This part stands upright on a steel base and takes the rearward push of a horizontal air cylinder: 6,033 N at worst, on the cylinder's axis, 52 mm above the base seat.

Heights count from the seat, sideways sizes from the axis.
- Cylinder, in front: flat rear face 75.5 mm square; M8 threads on a 56.5 mm square, usable from 5 to 20 mm inside that face; a 12 mm centring sleeve standing out 2.4 mm.
- Two braces, in front: 12 mm wide, centred 55 mm to each side, M6 threads 21 and 51 mm up, 15.5 mm deep. Their rear ends are level with the cylinder's rear face.
- Base: M6 screws from below at 14 and 42 mm to each side, reaching 9.5 mm up; two 8 mm dowels at 58 mm, standing 8 mm up. All lie 8 mm behind the cylinder's face.

Indoors, dry. 50 a year.

The block is a plate bent between the two braces, which hold it by their screws. With the load spread over the cylinder's 75.5 mm, the moment is 6,033 / 4 × (110 − 37.75) = 109 N m. A section 101 mm high and 16 mm thick sees about 25 MPa, low for 6061-T6, and 16 mm puts the dowel line in the middle of the foot.

It is milled from plate on both faces, then drilled and tapped in its foot. The width of 132 mm leaves 4 mm outside each dowel hole. The foot threads are 13 mm deep, the reamed dowel holes 9 mm.

All screws from behind are sunk. The M8 counterbores are 10 mm deep, so an M8 x 20 reaches 14 mm into the cylinder. Those for M6 are 12 mm deep, so an M6 x 16 gets 12 mm of thread in the brace. A 12 mm bore, 2.6 mm deep, takes the centring sleeve. The upper corners are cut off at 20 mm.

The model, in CadQuery:

```python
"""Thrust block, as seen from behind: x runs across from the cylinder's axis, y is up, with the base seat at y = 13, and z runs rearward from the cylinder's face."""

import math
import cadquery as cq

AXIS_Z = 65
EDGE = 0.5  # chamfer round both faces
DRILL_POINT = 140
TAP_DRILL = {3: 2.5, 4: 3.3, 6: 5, 8: 6.8, 10: 8.5}
CLEAR = {3: 3.4, 4: 4.5, 6: 6.6, 8: 9}
COUNTERBORE = {3: 6, 4: 8, 6: 11, 8: 14}
TIE_SQUARE = 56.5  # ISO 21287
SPIGOT_EDGE = 0.3
CORNERS = [(sx * TIE_SQUARE / 2, sy * TIE_SQUARE / 2) for sx, sy in ((-1, 1), (1, 1), (1, -1), (-1, -1))]
PILOT_D = 12
PILOT_DEPTH = 2.6
LEDGE_Z, LEDGE_Y = 13, 49
FOOT_THREAD, FOOT_DRILL = 13, 15.5
DOWEL_D = 8
DOWEL_REAM = 9
DOWEL_DRILL = 11
DOWEL_PLAY = 0.02
BLOCK_T, BLOCK_W, BLOCK_TOP, BLOCK_CORNER = 16, 132, 114, 20
BLOCK_SCREWS_Y, BLOCK_DOWELS_Y = (-42, -14, 14, 42), (-58, 58)
BLOCK_SINK = {8: 10, 6: 12}
BRACE_T = 12
BRACE_Y = LEDGE_Y + BRACE_T / 2
BRACE_SCREWS_Z = (34, 64)


def tan(degrees):
    return math.tan(math.radians(degrees))


def mirrored(half):
    """A closed outline from its half on +x."""
    return [*half, *[(-x, y) for x, y in reversed(half)]]


def drilled(d, depth, thread, mouth):
    """What a drill takes out, from y = 0 up, with its point. thread: (d, depth), or a reamed length; mouth: a 90 degree countersink."""
    top, length = thread
    points = [
        (0, -1),
        (mouth / 2, -1),
        (mouth / 2, 0),
        (top / 2, (mouth - top) / 2),
        (top / 2, length),
        (d / 2, length),
        (d / 2, depth),
        (0, depth + d / 2 / tan(DRILL_POINT / 2)),
    ]
    return cq.Workplane("XY").polyline(points).close().revolve(360, (0, 0), (0, 1))


def tapped(d, thread, drill):
    return drilled(TAP_DRILL[d], drill, (d, thread), d + 0.6)


def pilot_bore():
    return (
        cq.Workplane("XZ")
        .polyline([(0, 0), (PILOT_D / 2 + SPIGOT_EDGE, 0), (PILOT_D / 2, SPIGOT_EDGE), (PILOT_D / 2, PILOT_DEPTH), (0, PILOT_DEPTH)])
        .close()
        .revolve(360, (0, 0), (0, 1))
    )


BLOCK_OUTLINE = mirrored([(BLOCK_W / 2, LEDGE_Z), (BLOCK_W / 2, BLOCK_TOP - BLOCK_CORNER), (BLOCK_W / 2 - BLOCK_CORNER, BLOCK_TOP)])
BRACE_SCREWS = [(side * BRACE_Y, z) for side in (-1, 1) for z in BRACE_SCREWS_Z]
CYLINDER_SCREWS = [(x, AXIS_Z + y) for x, y in CORNERS]


def dowel_hole():
    return drilled(DOWEL_D - 0.2, DOWEL_DRILL, (DOWEL_D + DOWEL_PLAY, DOWEL_REAM), DOWEL_D + 0.6)


block = cq.Workplane("XY").polyline(BLOCK_OUTLINE).close().extrude(BLOCK_T).faces("|Z").edges().chamfer(EDGE)
for d, places in ((8, CYLINDER_SCREWS), (6, BRACE_SCREWS)):
    block = (
        block.faces(">Z")
        .workplane(origin=(0, 0, BLOCK_T))
        .pushPoints(places)
        .cboreHole(CLEAR[d], COUNTERBORE[d], BLOCK_SINK[d])
    )
block = block.cut(pilot_bore().translate((0, AXIS_Z, 0)))
for y in BLOCK_SCREWS_Y:
    block = block.cut(tapped(6, FOOT_THREAD, FOOT_DRILL).translate((y, LEDGE_Z, BLOCK_T / 2)))
for y in BLOCK_DOWELS_Y:
    block = block.cut(dowel_hole().translate((y, LEDGE_Z, BLOCK_T / 2)))

result = block
```
